Design the glazed door of a red steel key box, made 4,000 times a year. The datum is the middle of its front face, seen from outside.

The case behind is 170 x 169 mm, and its rim lies 15.5 mm back; leave 0.5 mm for paint. Only on the left is the rim folded inward, as the keeper for the lock's cam: its front lies 14.9 mm back, and the door's skirt may seat on its bend, which has an outside radius of 2 mm. A hinge leaf, 140 mm long, is welded to the outside of the right edge and covers it from 2.75 mm behind the face to the rear.

A cam lock sits 53 mm left. Its body is 19 mm round with flats 16 mm apart, its head is 22 mm, and it must not turn in the door. Glass of 90 x 125 mm, in a channel 93 x 128 mm outside, lies behind the face, centred 11 mm right. Clips cover the channel's outer 8 mm and should not show.

A hand must get through the opening once the glass is broken: 65 x 100 mm at least. Somebody may pull at the opening's edge with 100 N. The corners are in full view, and we have no drawing press.

The door is a tray of 1 mm DC01, laser cut and folded on the brake, since drawing is ruled out.

Its four skirts are 15 mm deep, which leaves the 0.5 mm seam to the case's rim. On the left the skirt's inner edge comes within 0.15 mm of the keeper's bend; the two coats about fill that, and the door seats there. The outside radius of the bend between face and skirt is 2 mm, so the hinge leaf, starting 2.75 mm back, lies wholly on the flat. At the corners the side skirts stop 0.2 mm short of the top and bottom ones. That hairline is TIG welded and dressed to a 1 mm radius, then powder coated.

The window is 72 x 107 mm with 7 mm corners. It passes the hand, and the glass overlaps it by 9 mm all round. The clips' lips lie 4.5 mm behind the sheet and end 2.5 mm outside the window's edge on every side, which hides them to about 30° from straight in front. A window 111 mm high would leave only 0.5 mm above and below, and from about 6° above or below, the lower or upper lip would show.

The lock's hole repeats the body's two flats with 0.4 mm of play, 19.4 by 16.4 mm. The flats take the key's torque, and the 22 mm head covers the hole. The 100 N pull is to be tested.

The model, in CadQuery:

```python
"""Door. A folded tray; the origin is the middle of its face. Seen from outside, x points right, y down, and z into the case."""

import cadquery as cq

W = 170
H = 169
T, R = 1, 1  # sheet and inside bend radius
RO = R + T
SKIRT = 15
CORNER_GAP, CORNER_R = 0.2, 1  # the door's corners are folded to a hairline, welded shut and dressed round
WINDOW, WINDOW_R, WINDOW_X = (72, 107), 7, 11  # the clips' lips end 2.5 outside it all round
LOCK_X = -53
HEAD_D = 22
LOCK_D = 19
LOCK_FLATS = 16
LOCK_PLAY = 0.4
ON_PLANE = (True, True, False)


def double_d(play=0):
    """Section of the standard cam lock body, or its hole."""
    return cq.Sketch().circle((LOCK_D + play) / 2).rect(LOCK_FLATS + play, HEAD_D, mode="i")


door = cq.Workplane("XY").box(W, H, SKIRT, centered=ON_PLANE).edges("<Z").fillet(RO)
room = (
    cq.Workplane("XY", origin=(0, 0, T))
    .box(W - 2 * T, H - 2 * T, SKIRT, centered=ON_PLANE)
    .edges("<Z")
    .fillet(R)
)
outline = cq.Workplane("XY").rect(W, H).extrude(SKIRT).edges("|Z").fillet(CORNER_R)
door = door.cut(room).intersect(outline)

# the seams, without their weld metal
seams = (
    cq.Workplane("XY", origin=(0, 0, T))
    .rarray(W - T, H - 2 * T - CORNER_GAP, 2, 2)
    .rect(T, CORNER_GAP)
    .extrude(SKIRT)
)
window = (
    cq.Workplane("XY", origin=(WINDOW_X, 0, 0))
    .rect(*WINDOW)
    .extrude(T)
    .edges("|Z")
    .fillet(WINDOW_R)
)
lock_hole = cq.Workplane("XY", origin=(LOCK_X, 0, 0)).placeSketch(double_d(LOCK_PLAY)).extrude(T)

result = door.cut(seams).cut(window).cut(lock_hole)
```
